This panel is the floor of a small tracked robot and ties its four side plates together. Datum: centre of its top face, x forward, y left, mm.

- Inner plates, 5 thick: inner faces y ±135, openings 150.2 × 5.2 centred on x 0, M3 × 20 screws at x ±120 in the panel's mid-plane.
- Outer plates, 5 thick: inner faces y ±201.5, slots 20.2 × 5.2 at x ±55.
- Upright tabs 40 × 5: (102, 0) across; (−38, ±57.5) lengthwise.
- Battery cradle tab 64 × 5, across: (−40, 100).
- M3 edge screws: x ±26 and ±78, y ±131.
- M3 equipment screws: (−57±22, 3.5±41), (1±26, ±34), (−106.5±10.16, 2.5±15.24), (59±42.75, −95.5±26.25), (−110.5, 51), (−110.5, 98), (−103.5, −50.5), (−71, −50.5), (−100.5, −122), (−71, −123.5).

The robot's weight, up to 54 N, may land on one outer plate. Dry rooms; 20 a year.

One flat panel can do all of this, so I cut it by laser from 5 mm plywood, which fits the 5.2 mm openings with 0.2 mm of play. The floor is 270 × 270 mm. On each side a web 150 mm wide runs on through the inner plate and ends in two 20 mm tabs for the outer plate.

With the whole 54 N on one outer plate, the web bends about the inner plate's face: 54 × 64 / 625 = 5.5 MPa, which is low for plywood.

The screws at x ±120 enter the panel's edge, where wood holds no thread. Each gets a T-slot 3.2 mm wide with a pocket of 10 × 3 mm for a nut, 10 mm in from the edge. The pocket is wider than the nut, so a screwdriver blade can wedge it while the screw is tightened. There is a second pocket at 20 mm. Screw holes are 3.6 mm, and the tab slots have 0.2 mm of play.

CAD program (CadQuery, mm):

```python
"""Lower deck. Its underside lies on z = 0, so the brief's datum, the centre of the top face, is at z = 5."""

import cadquery as cq

SIDES = {"left": 1, "right": -1}
MOTOR_X = -38
PLY = 5
PLY_PLAY = 0.2  # in tab and slot joints
DECK = 270
BAY = 61.5  # between an inner and an outer plate
INNER_Y = DECK / 2
BAY_Y = INNER_Y + PLY
OUTER_Y = BAY_Y + BAY
LOWER_WEB = (-75, 75)
WEB_TAB = 20  # two on each web, into the outer plate
WEB_TAB_IN = 20
T_SLOT = (3.2, 30)
T_POCKET = (10, 3)  # wider than its nut, which a screwdriver's blade wedges while the screw is drawn tight
T_POCKETS = (10, 20)
T_IN = 15
LOWER_T = (T_IN - DECK / 2, DECK / 2 - T_IN)
UPRIGHT_TAB = (40, 4)
UPRIGHTS = [(102, 0, 90), (MOTOR_X, 57.5, 0), (MOTOR_X, -57.5, 0)]  # x, y, heading
EDGE_SCREW_Y = INNER_Y - 4
LOWER_EDGE_X = (-78, -26, 26, 78)
M3_HOLE = 3.6
BATTERY_AT = (10.5, 100)
CRADLE_TAB = 64
CRADLE_X = -40
CONVERTER = (96.5, 42.5, 29.5)
CONVERTER_AT = (59, -95.5)
EAR = (11, 9)
EAR_HOLES = [(x * (CONVERTER[0] - EAR[0]) / 2, y * (CONVERTER[1] / 2 + 5)) for x in (-1, 1) for y in (-1, 1)]
GRID = 2.54
POWER_AT = (-109, 74.5)
POWER_HOLES = [(-1.5, -23.5), (-1.5, 23.5)]
USB_AT = (-106.5, 2.5)
USB_HOLES = [(x * 4 * GRID, y * 6 * GRID) for x in (-1, 1) for y in (-1, 1)]
FILTER_AT = (-87, -87)
FILTER_HOLES = [(-16.5, 36.5), (-13.5, -35), (16, 36.5), (16, -36.5)]
CONTROL_AT = (-57, 3.5)
CONTROL_HOLES = [(x * 22, y * 41) for x in (-1, 1) for y in (-1, 1)]
BRIDGE_AT = (1, 0)
BRIDGE_HOLES = [(x * 26, y * 34) for x in (-1, 1) for y in (-1, 1)]


def web_tabs(web):
    return web[0] + WEB_TAB_IN, web[1] - WEB_TAB_IN


def add_webs(deck, web):
    """Both webs of a deck, which pass through the inner plates, and their tabs."""
    return (
        deck.pushPoints([(sum(web) / 2, 0)])
        .rect(web[1] - web[0], 2 * OUTER_Y)
        .extrude(PLY)
        .pushPoints([(x, 0) for x in web_tabs(web)])
        .rect(WEB_TAB, 2 * (OUTER_Y + PLY))
        .extrude(PLY)
    )


def cut_deck(deck, t_slots, edge_screws):
    """T-slots with two nut pockets each, edge screw holes and the uprights' slots."""
    for side in SIDES.values():
        deck = (
            deck.pushPoints([(x, side * (INNER_Y - T_SLOT[1] / 2)) for x in t_slots])
            .rect(*T_SLOT)
            .cutBlind(PLY)
            .pushPoints([(x, side * (INNER_Y - depth)) for x in t_slots for depth in T_POCKETS])
            .rect(*T_POCKET)
            .cutBlind(PLY)
            .pushPoints([(x, side * EDGE_SCREW_Y) for x in edge_screws])
            .circle(M3_HOLE / 2)
            .cutBlind(PLY)
        )
    for x, y, heading in UPRIGHTS:
        slot = (
            cq.Workplane("XY")
            .rect(UPRIGHT_TAB[0] + PLY_PLAY, PLY + PLY_PLAY)
            .extrude(PLY)
            .rotate((0, 0, 0), (0, 0, 1), heading)
            .translate((x, y, 0))
        )
        deck = deck.cut(slot)
    return deck


def on_deck(centre, places):
    return [(centre[0] + x, centre[1] + y) for x, y in places]


SPACER_POSTS = on_deck(USB_AT, USB_HOLES) + on_deck(FILTER_AT, FILTER_HOLES)
LOW_POSTS = on_deck(CONTROL_AT, CONTROL_HOLES) + on_deck(BRIDGE_AT, BRIDGE_HOLES)
TALL_POSTS = on_deck(POWER_AT, POWER_HOLES)
CONVERTER_BOLTS = on_deck(CONVERTER_AT, EAR_HOLES)

deck = cq.Workplane("XY").rect(DECK, DECK).extrude(PLY)
deck = add_webs(deck, LOWER_WEB)
deck = cut_deck(deck, LOWER_T, LOWER_EDGE_X)
deck = (
    deck.pushPoints(SPACER_POSTS + LOW_POSTS + TALL_POSTS + CONVERTER_BOLTS)
    .circle(M3_HOLE / 2)
    .cutBlind(PLY)
    .pushPoints([(CRADLE_X, BATTERY_AT[1])])
    .rect(PLY + PLY_PLAY, CRADLE_TAB + PLY_PLAY)
    .cutBlind(PLY)
)

result = deck
```
